A drone's tailplane hangs between two fins on carbon tubes of 16 mm outside and 14 mm bore, and comes off for transport. Each tube end needs a lasting thread for an M5 screw, which comes in through a 12 mm metal spacer that ends 1 mm short of the tube, and reaches at least 11 mm past the spacer. The joint is tightened by hand key at every rigging and carries a share of 143 N of tail load per side; 400 a year.

Carbon tube can't hold a thread, so a metal plug is bonded into each end. It is turned from 6061-T6 bar and tapped M5 right through.

The body is 13.9 mm across, which leaves a thin glue line in the 14 mm bore, and the whole piece is 20 mm long. That is more than the 12 to 16 mm that the screws reach, and gives about 830 mm² of glue. A 0.5 mm chamfer leads it into the tube.

A flange, 16 mm across and 1 mm thick, stops it at the tube's end and covers the carbon edge. It matters most when the screw is tightened: the spacer bears on the flange, so the clamping force runs from metal to metal and doesn't pull on the glue at every rigging.

CAD program (build123d, mm):

```python
"""Tail insert."""

from build123d import *

BOND = 0.1
TAIL_TUBE = 16
TAIL_BORE = 14
INSERT_D = TAIL_BORE - BOND
INSERT_LENGTH = 20
INSERT_FLANGE = 1
INSERT_LEAD = 0.5

with BuildPart() as insert:
    Cylinder(TAIL_TUBE / 2, INSERT_FLANGE, align=(Align.CENTER, Align.CENTER, Align.MAX))
    Cylinder(INSERT_D / 2, INSERT_LENGTH, align=(Align.CENTER, Align.CENTER, Align.MAX))
    chamfer(insert.edges().group_by(Axis.Z)[0], INSERT_LEAD)
    Hole(5 / 2)  # M5

result = insert.part
```
